The return pulley of a toothed-belt module turns with its axle. This is that axle; lengths count from the belt's middle.

- Two ball bearings, 8 mm bore, with their inner rings from 16 to 23 mm on each side.
- The pulley has an 8 mm bore, is 21 wide, and is held by two M4 set screws at right angles in its middle. Loose spacers fill the room to the bearings.
- Fixed plates at both ends hold the bearings in. Each has a 9 mm hole in line with the axle.
- The belt is 15 wide and loads the axle with up to 780 N at peak, about 400 N in normal running.
- Speed: up to 1,500 rpm, both ways.
- The axle must push in by hand from the side, through bearings and pulley.
- Ten a year.

It is a plain pin, 46 mm long, so its ends are flush with the bearings and don't reach into the plates' holes. I turn it from C45 and grind it to 7.99 mm: 0.01 mm under the bore lets it slide in by hand. Chamfers of 0.5 mm lead it through.

In the middle a flat, 8 mm long and 0.5 deep, takes one set screw. The pulley can't slip on it, and the burr that this screw raises stays below the bore. The other screw bears on the round, so its mark may have to be dressed off before the axle comes out again.

The flat is also the weakest place. With bearing centres 19.5 mm out and the load spread over the belt, the moment is 390 × (19.5 − 3.75) = 6,140 N mm. Taken as a round of only 7.5 mm, that gives 148 MPa at peak and about half in normal running, which C45 carries.

The model, in build123d:

```python
"""Idler shaft."""

from build123d import *

Z = Vector(0, 0, 1)
LEAD_IN = 0.5
BLOCK_W = 42
SHAFT_D = 8
BEARING_W = 7
BEARING_PROUD = 2
BEARING_Y = BLOCK_W / 2 + BEARING_PROUD - BEARING_W
SHAFT_FIT, FLAT, FLAT_L = 0.01, 0.5, 8
SHAFT_END = BEARING_Y + BEARING_W


def brick(xs, ys, zs, mode=Mode.ADD):
    """A box between the limits given."""
    with Locations((min(xs), min(ys), min(zs))):
        Box(abs(xs[1] - xs[0]), abs(ys[1] - ys[0]), abs(zs[1] - zs[0]), align=Align.MIN, mode=mode)


def span(size, middle=0):
    return middle - size / 2, middle + size / 2


def rods(points, way, d, length, mode=Mode.ADD):
    """A cylinder from each point along way."""
    with Locations(*[Plane(p, z_dir=way) for p in points]):
        Cylinder(d / 2, length, align=(Align.CENTER, Align.CENTER, Align.MIN), mode=mode)


end = SHAFT_END

with BuildPart() as shaft:
    rods([(0, 0, -SHAFT_END)], Z, SHAFT_D - SHAFT_FIT, SHAFT_END + end)
    chamfer(shaft.edges().filter_by(GeomType.CIRCLE), LEAD_IN)
    brick(span(SHAFT_D), (SHAFT_D / 2 - FLAT, SHAFT_D), span(FLAT_L), Mode.SUBTRACT)

result = shaft.part
```
